A folding tail keeps a tracked robot from tipping over backward, and swings on two arms; design one, for 200 a year. It hinges on a 6 mm pin inside a channel 21 mm wide, whose back lies 13 mm ahead of the pin, and it must swing from level to 40 degrees up. An 8 mm roller axle crosses it 261 mm from the hinge, with 22 mm between the rollers. Two flat stays, 2 mm thick, run one on each side of the arm inside the same channel. Their common 6 mm pin slides along the arm from 128 to 211 mm from the hinge, and has to stop hard at both ends. A steel crossbar is welded to the underside. At the upper stop each roller axle may carry 400 N, in mud and wet.

Arm and stays share 21 mm, and two stays with a little play take 5 of it. A 15 mm wide arm fits. I saw it from 15 x 20 x 1.5 steel box section, which welds to the crossbar and resists twist; the coating follows the welding.

The travel's ends are cut into the arm as one slot, 6.3 wide, through both side walls. The stays' pin stops against its ends at 128 and 211, so no separate stops are needed.

At the upper stop the roller axle is 50 mm beyond that pin: 400 N x 50 mm = 20 N m. The slotted section has a modulus of about 500 mm³, so the bending stress is 40 MPa. The slot lies at mid-height, where it costs this modulus little, but it parts both side walls over 89 mm. The hinge holds the arm with 20 N m / 211 mm = 95 N, and this shear bends the strips above and below the slot, each with 47 N x 45 mm = 2.1 N m. Their modulus at the slot's edge is 33 mm³, which gives 65 MPa. The arm's own bending adds 7 there, and the stays' thrust of 0.9 kN along the arm 12: about 85 MPa in all. Mild steel yields at 235, so the arm holds.

The arm runs only 7 mm past the hinge. Its corner then swings on 12.2 mm, inside the 13 to the channel's back. It ends 10 mm beyond the roller axle.

The part in OpenSCAD (millimetres):

```openscad
// Tail arm. It runs along z from its hinge.

$fn = 96;

TAIL_L = 261;
TAIL_LIFT = 40;
TAIL_ARM = [15, 20, 1.5];
TAIL_ARM_ENDS = [7, 10];
TAIL_PIN = 6.1;
STAY_TOP = 104;
STAY_FOOT = 128;
STAY_L = sqrt(pow(STAY_TOP, 2) + pow(STAY_FOOT, 2));
STAY_END = STAY_TOP * sin(TAIL_LIFT) + sqrt(pow(STAY_L, 2) - pow(STAY_TOP * cos(TAIL_LIFT), 2));

wide = TAIL_ARM[0];
high = TAIL_ARM[1];
wall = TAIL_ARM[2];

// Hole along x, right through the arm at height z.
module drill(z, d) {
    translate([0, 0, z])
        rotate([0, 90, 0])
            cylinder(h = 2 * wide, d = d, center = true);
}

// Slot along z, right through the arm, with round ends that reach from z1 to z2.
module slot(z1, z2, d) {
    hull() {
        drill(z1 + d / 2, d);
        drill(z2 - d / 2, d);
    }
}

difference() {
    translate([0, 0, -TAIL_ARM_ENDS[0]])
        linear_extrude(height = TAIL_L + TAIL_ARM_ENDS[0] + TAIL_ARM_ENDS[1])
            difference() {
                square([wide, high], center = true);
                square([wide - 2 * wall, high - 2 * wall], center = true);
            }
    drill(0, TAIL_PIN);
    drill(TAIL_L, 8.1);
    // the stays' pin stops at both ends of this slot
    slot(STAY_FOOT - 3, STAY_END + 3, 6.3);
}
```
